A slip clutch in a hoist gearbox squeezes a gear's web between two friction linings. This plate passes the spring's force to one of them. All parts share one axis.

- The lining is a sintered bronze ring, 161 to 230 in diameter.
- On the other side a disc spring pushes with 36.1 kN, at its outer edge of 200.
- The plate turns with the hub and carries half of the slipping torque, 430 N m. The hub offers three 10 mm dowels on a circle of 130.
- It must slide along the dowels by up to 1 mm as the linings wear, over a hub diameter of 101.
- The gear's rim surrounds it with a bore of 236.
- It runs in oil at about 400 rpm.

One is needed per gearbox, 60 a year.

The lining wants a flat, hard face behind its whole ring. I laser-cut the plate from wear steel of 450 HB, which needs no hardening afterwards, drill it, and grind both faces.

Its outside is 230, like the lining's, and clears the gear's rim by 3 mm. The spring presses at 200, close to the lining's mean diameter of 195.5, so the force goes almost straight through and 5 mm of thickness is enough.

Each dowel carries 430 / 0.065 / 3 = 2.2 kN, which is 44 MPa on a 10 × 5 mm bearing area. The holes are 10.3, so that the plate slides freely. The bore of 102 leaves 0.5 mm round the hub.

CAD program (CadQuery, mm):

```python
"""Clutch plate. Slides on three dowels, which turn it with the hub."""

import cadquery as cq

CLUTCH_SPRING, CLUTCH_LINING = (102, 200, 5.5, 12.5, 7.25), (161, 230, 1.5)  # bore, outside, thickness; the DIN 2093 C spring's free and fitted height
CLUTCH_PLATE_T = 5
CLUTCH_DOWEL = (10, 24)
CLUTCH_DOWEL_PCD = 130

plate = (
    cq.Workplane("XY")
    .circle(CLUTCH_LINING[1] / 2)
    .circle(CLUTCH_SPRING[0] / 2)
    .polarArray(CLUTCH_DOWEL_PCD / 2, 0, 360, 3)
    .circle((CLUTCH_DOWEL[0] + 0.3) / 2)
    .extrude(CLUTCH_PLATE_T)
)

result = plate
```
